A ring has to bridge the step from a robot's round skirt to its narrower waist. Heights are from the floor. The skirt is a cone of radius 186 mm at 310 mm height that narrows by 0.145 mm per mm upward, with a 2.8 mm wall; its top edge is 449 mm high in front, 526 at the sides and 512 behind. The ABS waist has a radius of 128 mm at 420 mm height and widens upward by 1 degree. Four grooves in it, 4.4 mm wide and 1.4 deep, are open at the bottom and end at 472 mm in front, 536 at the sides and 524 behind. The ring slides on from below and stays there when the skirt's back half is pulled off rearward. It carries no load but is in full view and wiped with disinfectant. 100 a year.

I mould the ring in ABS, so that it bonds to the waist, and paint it. A sleeve 10 mm high fits the waist with 0.3 mm of play, which leaves room for glue.

Because both edges rise and fall round the body, the ring is only right at one height and one angle. Four keys in its bore settle both. They are 4 mm wide, stand 1.4 mm proud and run up the grooves to their ends, so the fitter pushes until it stops and needs no jig.

From the sleeve two facets with a crease run out to the skirt's line. The lower edge stays 1.6 mm above the skirt, so the two never rub. A lip, 2.8 mm thick at its root and 2 at its tip, reaches 4.4 mm down inside the skirt, 1 to 2 mm off its wall, and hides that gap. Nothing hooks under the skirt, so its back half still pulls straight off.

CAD program (CadQuery, mm):

```python
"""Skirt trim."""

import math
import cadquery as cq

SKIRT_R = 186
SKIRT_Z = 310
SKIRT_TAPER = 0.145
SKIRT_TOP = [(0, 449), (13, 454), (26, 468), (42, 491), (60, 512), (90, 526), (130, 520), (180, 512)]
WAIST_R = 128
WAIST_Z = 420
WAIST_DRAFT = 1
WAIST_LOW = [(0, 478), (15, 482), (30, 493), (48, 512), (67, 531), (90, 542), (130, 538), (180, 530)]
TRIM_PLAY, TRIM_SLEEVE, KEY_W, KEY_DEEP, KEY_H = 0.3, 10, 4, 1.4, 4  # the bonding sleeve, and the keys that stop and clock it on the waist
SKIRT_KEYS = (-90, 0, 90, 180)
TRIM_CREASE = 0.3, 0.5  # the skirt trim's two facets meet at these shares of its width and its height


def sin(a):
    return math.sin(math.radians(a))


def cos(a):
    return math.cos(math.radians(a))


def tan(a):
    return math.tan(math.radians(a))


def curve(rows, x):
    """The values at x of a smooth curve through the rows that never overshoots them."""
    xs = [r[0] for r in rows]
    k = min(max(sum(v <= x for v in xs) - 1, 0), len(rows) - 2)
    rate = lambda i: [(v - u) / (xs[i + 1] - xs[i]) for u, v in zip(rows[i][1:], rows[i + 1][1:])]
    slope = lambda i: [2 * p * q / (p + q) if p * q > 0 else 0 for p, q in zip(rate(max(i - 1, 0)), rate(min(i, len(rows) - 2)))]
    h = xs[k + 1] - xs[k]
    t = (x - xs[k]) / h
    return [(1 + 2 * t) * (1 - t) ** 2 * a + t * (1 - t) ** 2 * h * p + t * t * (3 - 2 * t) * b + t * t * (t - 1) * h * q
            for a, b, p, q in zip(rows[k][1:], rows[k + 1][1:], slope(k), slope(k + 1))]


def level(rows, a):
    """The height at bearing a of an edge that is alike on left and right."""
    return curve([(-rows[1][0], rows[1][1]), *rows, (360 - rows[-2][0], rows[-2][1])], abs((a + 180) % 360 - 180))[0]


def polar(r, a, z):
    return cq.Vector(r * sin(a), -r * cos(a), z)


def loop(points):
    return cq.Edge.makeSpline(list(points), periodic=True, parameters=list(range(len(points) + 1)))


def rings(profile, step=5):
    """profile(bearing) gives the corners of a section; this gives each corner's points all round."""
    return list(zip(*(profile(-180 + k * step) for k in range(round(360 / step)))))


def swept(section):
    """The solid that a closed section sweeps."""
    edges = [loop(r) for r in section]
    faces = [cq.Face.makeRuledSurface(a, b) for a, b in zip(edges, edges[1:] + edges[:1])]
    return cq.Solid.makeSolid(cq.Shell.makeShell(faces)).fix()


def skirt_r(z):
    return SKIRT_R - SKIRT_TAPER * (z - SKIRT_Z)


def waist_r(z):
    return WAIST_R + (z - WAIST_Z) * tan(WAIST_DRAFT)


def waist_key(a, root, tip, inner, outer):
    """An upright bar at that bearing, between those distances from the waist's skin. It narrows by the draft from the height of its root to that of its tip."""
    def section(z):
        half = KEY_W / 2 + abs(tip - z) * tan(0.6)
        return cq.Wire.makePolygon([polar(waist_r(z) + r, a, z) + polar(s * half, a + 90, 0)
                                    for r, s in ((inner, -1), (inner, 1), (outer, 1), (outer, -1))], close=True)
    return cq.Solid.makeLoft([section(root), section(tip)], True)


def skirt_seat(a):
    return level(WAIST_LOW, a) - TRIM_SLEEVE + KEY_H


def skirt_trim_section(a):
    """Two facets from the skirt's top edge to the waist, with a lip inside the skirt and a bonding sleeve on the waist."""
    z, top = level(SKIRT_TOP, a) + 1.6, level(WAIST_LOW, a)
    r, w, low = skirt_r(z), lambda h: waist_r(h) + TRIM_PLAY, top - TRIM_SLEEVE
    crease_r, crease_z = r + TRIM_CREASE[0] * (w(top) - r), z + TRIM_CREASE[1] * (top - z)
    return [polar(i, a, h) for i, h in ((r, z), (r, z + 1.2), (crease_r, crease_z), (w(top) + 1, top), (w(top), top), (w(low), low), (w(top) + 2, low), (w(top) + 2.5, top - 4),
                                        (crease_r - 2, crease_z - 2.6), (r - 6.5, z + 1), (r - 6, z - 6), (r - 4, z - 6), (r - 3.6, z))]


def skirt_trim_keys():
    return [waist_key(a, skirt_seat(a) - KEY_H - 0.5, skirt_seat(a), TRIM_PLAY - KEY_DEEP, 1.5) for a in SKIRT_KEYS]


trim = cq.Workplane(obj=swept(rings(skirt_trim_section)))
for key in skirt_trim_keys():
    trim = trim.union(key)

result = trim
```
